A foot rests for half an hour at a time on a flat steel plate, and needs something softer under it. The plate is 104 mm wide and ends 263 mm toward the toes from the ankle axis, which is the datum. Feet are up to 250 mm long.

At the heel end the pad meets a padded cup, a hollow of 50 mm radius whose deepest line is 16 mm behind the axis; it should follow that without pushing on it. Two 35 mm straps come up round the plate's side edges, so these must stay free. The edge will be bound with 0.5 mm cloth tape.

Two hook-and-loop strips, 200 x 25 mm, hold the pad, 24 mm either side of the middle and centred 122 mm toward the toes. Up to 150 N can press near the toes. Users wash the pad often.

The plate is flat, so the pad can be cut from flat sheet: 8 mm nylon-faced foam on a steel-rule die, with no forming.

Bound, it is 98 mm wide, which leaves 3 mm of plate on each side where the straps come up. It runs from 15 mm behind the axis to 258 mm in front, 273 mm in all, so a 250 mm foot lies wholly on it. The die cuts 0.5 mm inside that line for the tape.

The heel end is a half circle of 49 mm radius. It follows the 50 mm hollow of the cup and stays 1 mm clear at the deepest point, so the two pads don't push each other off their strips. The toe corners have a 42 mm radius, and the tape runs round them without a pleat.

The back stays plain: the strips are long and well spread, and the pad lies on them.

The part in build123d (millimetres):

```python
"""Sole pad."""

import math
from build123d import *

SOLE_PAD_W, SOLE_PAD_X0, SOLE_PAD_X1, SOLE_PAD_TOE, SOLE_PAD_T = 98, -15, 258, 42, 8
BINDING_T = 0.5


def polar(r, angle, about=(0, 0)):
    return about[0] + r * math.cos(math.radians(angle)), about[1] + r * math.sin(math.radians(angle))


def runs(wheels):
    """The straights of a line that is led round wheels (x, y, r): r > 0 turns left, r < 0 right, 0 is a point."""
    out = []
    for (x0, y0, r0), (x1, y1, r1) in zip(wheels, wheels[1:]):
        way = math.degrees(math.atan2(y1 - y0, x1 - x0) - math.asin((r1 - r0) / math.hypot(x1 - x0, y1 - y0)))
        out.append((polar(r0, way - 90, (x0, y0)), polar(r1, way - 90, (x1, y1)), way))
    return out


def turn(way0, way1, r):
    """How far the line turns on a wheel."""
    return (way1 - way0) % 360 if r > 0 else -((way0 - way1) % 360)


def edges_round(wheels, side=0.0):
    """Lines and arcs round the wheels, shifted to the right by side."""
    straights, out = runs(wheels), []
    for k, (a, b, way) in enumerate(straights):
        out.append(Edge.make_line(polar(side, way - 90, a), polar(side, way - 90, b)))
        wheel, next_way = wheels[k + 1], straights[(k + 1) % len(straights)][2]
        if wheel[2]:
            swept = turn(way, next_way, wheel[2])
            out.append(Edge.make_three_point_arc(*(polar(wheel[2] + side, way - 90 + f * swept, wheel) for f in (0, 0.5, 1))))
    return out


def outline(wheels):
    """A plate's outline, anticlockwise round its corner radii."""
    return Face(Wire(edges_round([*wheels, wheels[0]])))


def inside(wheels, by):
    return [(x, y, r - by) for x, y, r in wheels]


SOLE_WHEELS = [*[(SOLE_PAD_X1 - SOLE_PAD_TOE, s * (SOLE_PAD_W / 2 - SOLE_PAD_TOE), SOLE_PAD_TOE) for s in (-1, 1)], (SOLE_PAD_X0 + SOLE_PAD_W / 2, 0, SOLE_PAD_W / 2)]


def sole_outline():
    return outline(inside(SOLE_WHEELS, BINDING_T))


with BuildPart() as pad:
    extrude(sole_outline(), SOLE_PAD_T)

result = pad.part
```
